- Holds the foam pad against which the wearer's hip leans in a walking exoskeleton; one at each hip, mirrored.
- Datum: hip axis on the hip link's inboard face; x up, y rearward, z inboard.
- Fixing: two plastic pillars end at z = 42.2, at (-48, 104) and (-73, 138). M4 x 55 screws go through them into the link.
- Pad: 165 mm high, 140 mm long, flat back, glued on with its middle at (20, 0).
- The thigh swings behind the plate: its cover up to z = 39, and two screw heads on it, 43 mm from the hip axis, up to z = 41.2.
- Load: 200 N sideways at the pad's middle, a fifth of the wearer's weight.
- Hands can reach the edges.
- 100 a year.

The pad sits over the swinging thigh, so it can only be held from behind: a cantilever of 124 mm from the nearer screw. The plate is 6.35 mm 6061-T6. At that screw it is about 42 mm wide, 38 without the hole, and 200 N × 124 mm gives some 98 MPa there, against a yield of 276. The other screw, 42 mm further on, pulls with about 590 N. It is strong enough, but it bends too far for pillars that end at z = 42.2: at 69 GPa some 2.3 mm at the pad's middle, 3.1 mm over the thigh's screw heads and 3.6 mm at the far edge. They leave 3.2 mm to the thigh's cover and only 1.0 mm to the heads, so the plate meets the heads at about a third of the load. The designer of the hip's inner cover is therefore asked for pillars 5 mm longer, to z = 47.2, and the pad's designer for a pad 25 mm thick instead of 30, its edge rounded at 23 mm instead of 28. The screws become M4 x 60. That leaves 6.0 mm over the heads, where the bend takes 3.1, and 8.2 mm over the cover. The plate keeps its shape, since it lies flat on the pillars' ends, but it isn't to be fitted on the shorter ones. The bend is still to be tested.

The outline follows the moment. It is 104 mm across behind the pad and tapers to 20 mm at the far screw. The foam overhangs it all round the free side.

The part is flat with plain 4.5 mm holes, so the same piece is turned over for the other hip. It is laser cut, with the holes drilled on a jig. Tumbling breaks the edges before it is anodised.

The part in FreeCAD (millimetres):

```python
"""Hip pad plate, as at the left hip: x and y as in the brief, z = 0 on the pillars' ends."""

import math
import FreeCAD as App
import Part
from FreeCAD import Vector

CLEAR = {2.5: 2.9, 3: 3.4, 4: 4.5, 5: 5.5, 6: 6.6, 8: 9}  # ISO 273 clearance holes
HIP_POSTS = ((-48, 104), (-73, 138))
PLATE_T = 6.35


def polar(r, angle, x=0, y=0):
    return Vector(x + r * math.cos(angle), y + r * math.sin(angle), 0)


HIP_PAD_AT = (20, 0)
PAD_R = 52
POST_R = 10

# The outline is a band round the pad and the far post; the near post lies inside it.
far_post = HIP_POSTS[1]
along = math.atan2(far_post[1] - HIP_PAD_AT[1], far_post[0] - HIP_PAD_AT[0])
spread = math.acos((PAD_R - POST_R) / math.dist(HIP_PAD_AT, far_post))

pad_left = polar(PAD_R, along + spread, *HIP_PAD_AT)
pad_end = polar(PAD_R, along + math.pi, *HIP_PAD_AT)
pad_right = polar(PAD_R, along - spread, *HIP_PAD_AT)
post_right = polar(POST_R, along - spread, *far_post)
post_end = polar(POST_R, along, *far_post)
post_left = polar(POST_R, along + spread, *far_post)

outline = Part.Wire([
    Part.Arc(pad_left, pad_end, pad_right).toShape(),
    Part.LineSegment(pad_right, post_right).toShape(),
    Part.Arc(post_right, post_end, post_left).toShape(),
    Part.LineSegment(post_left, pad_left).toShape(),
])
piece = Part.Face(outline).extrude(Vector(0, 0, PLATE_T))

for x, y in HIP_POSTS:
    piece = piece.cut(Part.makeCylinder(CLEAR[4] / 2, PLATE_T + 2, Vector(x, y, -1)))

result = piece
Part.show(result)
```
